A hinged tailboard hangs at the rear of our straw chopper. We need the piece that reinforces its pivot on the left side plate, on the outside. Left is meant as seen from the front, the end away from the tailboard.

Measure everything from the pivot, a 12 mm hole that goes through the side plate as well. The side plate is 4.76 mm thick and has two 9 mm round holes for fixing: one 62 mm ahead and 16 mm above, the other 30 mm ahead and 38 mm above. Its rear edge passes 20 mm behind the pivot; do not overhang it by more than 5 mm. Keep off an 18 mm bolt head 104 mm ahead and 102 mm above.

The board puts up to 300 N on the pivot in any direction and rattles all day in dust and wet straw. Only one person will be there to fit the piece. Quantity: 120 a year.

With 300 N in the plane of the plate the stresses are small: on the pivot hole, 300 / (12 x 3.42) = 7 MPa. Stiffness and easy fitting matter more, so stock 3.42 mm mild steel S235 is enough, laser cut, folded and painted.

The plate lies flat on the side and brings the pivot's bearing length to 8.2 mm. It covers both fixing holes and runs back almost flush with the side's rear edge. The corners there are rounded to 6 mm.

A flange along the front edge stands outward, 19 mm high at the bottom and 30 mm at the top. It stiffens the front edge and stays clear of the bolt head. It lies ahead of both fixing bolts, so it does little against sideways knocks from the board. These bend the plate along the line through the bolts, 48 mm from the pivot, where 84 mm of its width is left between and beside the holes: 300 x 48 / (84 x 3.42² / 6) = 88 MPa, even with no help from the side plate. S235 yields at 235 MPa, so no single knock bends the flat plate for good. As the board rattles all day, fatigue counts too. The pivot goes through both plates, so a knock either way presses them together and they bend as one. The bracket then takes 3.42³ / (3.42³ + 4.76³) = 27% of the load, or 24 MPa. Even three times that at the corners of the square holes, 72 MPa, is below the 100 MPa or so that cut edges in S235 bear endlessly.

The fixing holes are 9 mm squares. They hold the necks of M8 carriage bolts, so one person can tighten the nuts from inside, and only smooth domes show outside. The bolts must be the short-neck kind, with a 3 mm neck: an ordinary neck is longer than the plate is thick, and would catch on the side plate's round hole and keep the bolt from clamping.

The part in CadQuery (millimetres):

```python
"""Left tail bracket.

Drawn in side view, X to the rear and Y up, measured from the axis of the chopper's rotor: the pivot is at (428, -194).
Z = 0 is the side plate's outer face, and the finished left piece stands out toward -Z.
"""

from math import atan2, cos, degrees, dist, radians, sin
import cadquery as cq

SHEET, SHEET_R = 3.42, 4
M8_SQUARE = 9
CORNER = 6
SPARE_D = 12
TAIL_FROM, TAIL_TO, TAIL_FLANGE = (334, -176), (358, -94), (19, 30)
TAIL_EDGE, TAIL_BOLTS = [(426, -136), (447, -172), (449, -215), (340, -200)], [(366, -178), (398, -156)]
TAIL_PIVOT = (428, -194)  # for the combine's tailboard


def polar(r, angle, start=(0, 0)):
    return (start[0] + r * cos(radians(angle)), start[1] + r * sin(radians(angle)))


def heading(a, b):
    return degrees(atan2(b[1] - a[1], b[0] - a[0]))


def across(point, angle):
    """The plane of a section through point, square to the direction angle: x to its left, y along Z."""
    return cq.Plane(origin=(*point, 0), xDir=(*polar(1, angle + 90), 0), normal=(*polar(1, angle), 0))


def flange(plane, root, t, radius, height):
    """The section of a flange that bends up from a sheet's edge at x = root."""
    bend = radius + t
    centre = (root, bend)
    return (
        cq.Workplane(plane)
        .moveTo(root, 0)
        .threePointArc(polar(bend, -45, centre), (root + bend, bend))
        .lineTo(root + bend, height)
        .lineTo(root + radius, height)
        .lineTo(root + radius, bend)
        .threePointArc(polar(radius, -45, centre), (root, t))
        .close()
    )


def make_right_tail_bracket():
    angle, length = heading(TAIL_FROM, TAIL_TO), dist(TAIL_FROM, TAIL_TO)
    sheet = (
        cq.Workplane("XY")
        .polyline([TAIL_FROM, TAIL_TO, *TAIL_EDGE])
        .close()
        .extrude(SHEET)
        .edges("|Z")
        .filter(lambda e: all(dist(e.Center().toTuple()[:2], p) > 1 for p in (TAIL_FROM, TAIL_TO)))
        .fillet(CORNER)
    )
    holes = (
        cq.Workplane("XY")
        .pushPoints(TAIL_BOLTS)
        .rect(M8_SQUARE, M8_SQUARE)
        .pushPoints([TAIL_PIVOT])
        .circle(SPARE_D / 2)
        .extrude(SHEET)
    )
    upright = flange(across(TAIL_FROM, angle), 0, SHEET, SHEET_R, TAIL_FLANGE[1]).extrude(length)
    slope = (
        cq.Workplane(across(TAIL_FROM, angle - 90))
        .polyline([(0, TAIL_FLANGE[0]), (length, TAIL_FLANGE[1]), (0, TAIL_FLANGE[1])])
        .close()
        .extrude(-2 * (SHEET + SHEET_R))
    )
    return sheet.cut(holes).union(upright).cut(slope)


part = make_right_tail_bracket()

result = part.mirror("XY")
```
